Inside a small folding quadcopter, this piece guides the sliding battery and carries the main board above it; 60,000 are needed a year. Coordinates are x right, y forward and z from the floor, in mm. The battery is 26.9 wide, spans z 14.5 to 27.8 and slides in from the rear to y = 29; its lower edges are bevelled from (x ±10.3, z 14.5) to (±13.5, 16.2), and its plug, 10 wide, comes down from the board at y 29 to 33, with two blades that reach back to y 25.2. The board's underside lies at z 32.6, with 1.4 mm screws at (±12.3, 23.6) and (±10.5, -33.8), and a button presses it with 1.6 N at (0, -18.6). The bottom shell offers screw seats at (±8, 31.3), z 29.2, and 1.7 mm screws pass at (±17.6, -36), z 16. Four sprung plungers must be kept from rising: tops at z 36.55 near (±11.4, 36.5) and z 14.55 near (±14.8, -24).

One piece can do all three jobs if it is an upside-down channel. I mould it in ABS with a 1 mm deck at z 29.2 and 1.2 mm sides. The channel is open below and at both ends, so one core forms it.

The sides stand about 0.5 mm clear of the battery at the bottom. Close guidance is left to small areas: two ribs under the deck 0.1 mm above the pack, and pads about 0.1 mm from its sides near the plug, where alignment matters. Sloping ledges carry the bevelled front edges. Each has a window above it through which the mould reaches its top, so no slide is needed.

Four bosses hold the board, and a fifth post stands under the button so that pressing it doesn't bend the board. Ears at z 16 take the rear screws. Small keepers end 0.2 mm above the plungers, which hold them down without rubbing.

The model, in CadQuery:

```python
"""Frame."""

import math
import cadquery as cq

WALL = 1.2  # body shells, frame and camera head
THIN = 1.0  # deck and front keepers
DRAFT = 0.7  # bosses, ribs and bores
FIT = 0.2  # play of moulded pieces that move
CLOSE_FIT, FINE_FIT = 0.1, 0.05  # of hinges and guides; of the pads beside the battery
BIG_CLEAR = 1.9
SMALL_PILOT = 1.1
SMALL_CLEAR = 1.6
BOSS = 3.3  # takes a small screw
FRONT_SEAM, REAR_SEAM = 38, 16  # heights at which the shells meet
CHEST_Z = 28
SHELL_SCREW_REAR = (17.6, -36)
BUTTON_Y = -18.6
FRONT_PIVOT, REAR_PIVOT = (20.5, 36.5), (23.5, -24)
ROOT_Z0, ROOT_Z1, END_PLAY = 3.4, 9.8, CLOSE_FIT / 2
FRONT_Z, REAR_Z = FRONT_SEAM - END_PLAY - ROOT_Z1, REAR_SEAM - END_PLAY - ROOT_Z1
ARM_DRAFT = 1
EYE_R = 6.1
NOTCH_DEPTH = 0.65
NOSE_H = 0.9
RAMP_ANGLE = 40
NOTCH_LEAD = 1.5  # degrees by which a notch lies past the stop, so that one flank presses the arm home
PLUNGER_H = 5
NOTCH_FLOOR = EYE_R - ROOT_Z0 * math.tan(math.radians(ARM_DRAFT)) - NOTCH_DEPTH
PLUNGER_FACE = NOTCH_FLOOR + EYE_R * math.radians(NOTCH_LEAD) * math.tan(math.radians(RAMP_ANGLE)) + NOSE_H  # from the pivot
PLUNGER_Z = ROOT_Z0 + PLUNGER_H / 2
PACK_X, PACK_Y, PACK_Z, PACK_SEAM = 13.5, (-43, 29), (14.5, 27.8), 22
PACK_BEVEL = (10.3, 16.2)
CHEST_FROM = PACK_Y[1] - 0.08  # the bulkhead at which it stops
LEDGE, GUIDE_Y = (11.8, 14, 20.5, 14.2), (22.5, 27.5)  # inner edge, ends and underside of the seats under its nose; pads beside it
SOCKET_X = 5
CONTACT_L = 3.8
DECK_Z, DECK_Y, FRAME_X = CHEST_Z + WALL, (-40, 33.1), 13.9
FRAME_SCREW = (8, 31.3)
BOARD_Z = 32.6
BOARD_SCREWS = [(s * x, y) for s in (1, -1) for x, y in ((12.3, 23.6), (10.5, -33.8))]


def slope(angle):
    return math.tan(math.radians(angle))


def pair(point):
    return [point, (-point[0], point[1])]


def block(x0, x1, y0, y1, root, tip, lean=0.0, at=None):
    """A block whose sides lean inward from root to tip; the outline is true at height `at`."""
    grow = 0 if at is None else abs(at - root) * slope(lean)
    return (
        cq.Workplane("XY", origin=((x0 + x1) / 2, (y0 + y1) / 2, root))
        .rect(x1 - x0 + 2 * grow, y1 - y0 + 2 * grow)
        .extrude(tip - root, taper=lean)
    )


def rib(x0, x1, y0, y1, root, tip):
    """A drafted rib that has the given outline at its tip."""
    return block(x0, x1, y0, y1, root, tip, DRAFT, at=tip)


def pegs(points, root, tip, d):
    """Drafted bosses with diameter d at their tips."""
    cone = cq.Solid.makeCone(d / 2 + (tip - root) * slope(DRAFT), d / 2, tip - root)
    return (
        cq.Workplane("XY", origin=(0, 0, root))
        .pushPoints(points)
        .eachpoint(lambda loc: cone.moved(loc), True)
    )


def holes(points, z0, z1, d):
    return cq.Workplane("XY", origin=(0, 0, z0)).pushPoints(points).circle(d / 2).extrude(z1 - z0)


def keeper_span(front):
    """From x to x, y and z of the face that keeps a right plunger down."""
    (x, y), z = (FRONT_PIVOT, FRONT_Z) if front else (REAR_PIVOT, REAR_Z)
    x -= PLUNGER_FACE
    return (x - (3.8 if front else 3), x - 1.6, y, z + PLUNGER_Z + PLUNGER_H / 2 + FIT)


def frame_side(x, top, over=0.0):
    return block(-x, x, DECK_Y[0] - over, CHEST_FROM - FIT + over, REAR_SEAM - over, top, DRAFT, at=REAR_SEAM)


def ledge_window():
    """The way by which the mould reaches the top of a right ledge."""
    x, y0, y1, under = LEDGE
    (x0, z1), z0 = PACK_BEVEL, PACK_Z[0]
    x2, z2 = 2 * PACK_X - x0, 2 * z1 - z0
    seat = (
        cq.Workplane("XZ")
        .polyline([(x0, z0 - CLOSE_FIT), (x2, z2 - CLOSE_FIT), (x2, BOARD_Z + 1), (x0, BOARD_Z + 1)])
        .close()
        .extrude(-30)
    )
    return block(x, FRAME_X + 0.02, y0, y1, BOARD_Z, under, 0.55, at=under).intersect(seat)


top = DECK_Z + THIN
frame = frame_side(FRAME_X + WALL, top).cut(frame_side(FRAME_X, DECK_Z, 2))

x0, x1, y, z = keeper_span(True)
frame = frame.union(block(-x1, x1, CHEST_FROM - 2, DECK_Y[1], DECK_Z, top))

# keep the front plungers down
keeper = (
    block(x0, x1, DECK_Y[1] - WALL, DECK_Y[1], top, z + THIN, DRAFT)
    .union(block(x0 + 0.2, x1 - 0.2, DECK_Y[1] - 0.5, y + 1, z, z + THIN))
    .union(rib(x0 + 0.3, x1 - 0.3, DECK_Y[1] - 0.5, DECK_Y[1], z, DECK_Z))
)
frame = frame.union(keeper).union(keeper.mirror("YZ"))

ledge = block(LEDGE[0], FRAME_X + WALL, *LEDGE[1:3], LEDGE[3], REAR_SEAM).union(
    block(LEDGE[0], FRAME_X + 0.3, *LEDGE[1:3], REAR_SEAM, PACK_BEVEL[1] + 0.3)
)
frame = frame.union(ledge).union(ledge.mirror("YZ"))
window = ledge_window()
frame = frame.cut(window).cut(window.mirror("YZ"))

for part in (
    rib(PACK_X + FINE_FIT, FRAME_X + 0.3, *GUIDE_Y, DECK_Z, PACK_SEAM - 1),
    rib(6.5, 7.5, DECK_Y[0] + 1, GUIDE_Y[1], DECK_Z, PACK_Z[1] + CLOSE_FIT),
):
    frame = frame.union(part).union(part.mirror("YZ"))

edge, end = REAR_PIVOT[0] - EYE_R + 0.3, REAR_PIVOT[1] + 6
x0, x1, y, z = keeper_span(False)
ear = (
    cq.Workplane("XY", origin=(0, 0, REAR_SEAM))
    .polyline([
        (FRAME_X + 0.5, SHELL_SCREW_REAR[1] - 2.4),
        (SHELL_SCREW_REAR[0] + 2.2, SHELL_SCREW_REAR[1] - 2.4),
        (SHELL_SCREW_REAR[0] + 2.2, SHELL_SCREW_REAR[1] + 2),
        (edge, SHELL_SCREW_REAR[1] + 4),
        (edge, end),
        (FRAME_X + 0.5, end),
    ])
    .close()
    .extrude(WALL)
    .union(rib(x0, x1, y - WALL / 2, y + WALL / 2, REAR_SEAM + 0.5, z))
)
frame = frame.union(ear).union(ear.mirror("YZ"))

frame = frame.union(pegs(BOARD_SCREWS, top, BOARD_Z, BOSS))
frame = frame.union(pegs([(0, BUTTON_Y)], top, BOARD_Z, 2))  # props the board under the button

opening = cq.Workplane("XY").rect(10, 8).extrude(THIN).edges("|Z").fillet(1.5)
for y in (-29, -8, 3, 14):
    frame = frame.cut(opening.translate((0, y, DECK_Z)))
socket = cq.Workplane("XY", origin=(0, PACK_Y[1], DECK_Z)).rect(2 * SOCKET_X + 0.5, 2 * CONTACT_L + 1).extrude(THIN)
frame = frame.cut(socket)
frame = frame.cut(holes(pair(FRAME_SCREW), DECK_Z, top, SMALL_CLEAR))
frame = frame.cut(holes(BOARD_SCREWS, DECK_Z - 0.1, BOARD_Z + 1, SMALL_PILOT))
frame = frame.cut(holes(pair(SHELL_SCREW_REAR), REAR_SEAM - 1, REAR_SEAM + 2, BIG_CLEAR))

result = frame
```
